A touch display has to be fixed in its plastic frame and sealed against wiping water; we want one part that does both. Sizes are centred on the display.

The cover glass is 356 x 190 mm with 42 mm corners. On its back sits the panel, 272 x 162 mm, which passes through a 274 x 164 mm opening in the frame. The glass rests over the ledge round that opening. The ledge is flat, and the display weighs 720 g.

The frame is PC-ABS. At -20 °C, in transport, it shrinks 0.5 mm a side more than the glass, and the joint must follow without cracking the glass. Guests press on the screen all day. The gap between glass and ledge is yours to set, up to 2 mm. Nothing should show at the glass's edge. 3,000 a year.

Screws can't hold glass, and a rigid glue would pass the frame's shrinkage on to it. A closed frame of acrylic foam tape, adhesive on both faces, holds, seals and gives way at once.

It is 1.1 mm thick. The 0.5 mm of movement at each side then shears it by 0.5 / 1.1, or 45%, which soft foam can follow, and it still feels firm under a finger.

The outer edge is 354 x 188 mm, 1 mm inside the glass, so it doesn't show. The band is 10 mm wide all round. Its inner edge, 334 x 168 mm, stays 2 mm back from the frame's opening at top and bottom, and clear of the panel.

That makes about 9,800 mm² of adhesive for a 7 N display, so the weight hardly loads it.

It is cut in one piece on a steel-rule die. Four strips would cost less tape, but leave four joints for water.

The model, in CadQuery:

```python
"""Display tape. A closed frame that holds and seals the glass, and takes up in shear what the bezel grows and shrinks."""

import cadquery as cq

TAPE_T = 1.1
GLASS = (356, 190)
GLASS_R = 42
GLASS_TAPE = [(GLASS[0] - 2 * by, GLASS[1] - 2 * by, GLASS_R - by) for by in (1, 11)]  # its outer and inner edge


def rounded_plate(width, height, corner, t):
    return cq.Workplane("XY").rect(width, height).extrude(t).edges("|Z").fillet(corner)


def foam_frame(outer, inner, t):
    """Each edge by its width, height and corner."""
    return rounded_plate(*outer, t).cut(rounded_plate(*inner, t))


result = foam_frame(*GLASS_TAPE, TAPE_T)
```
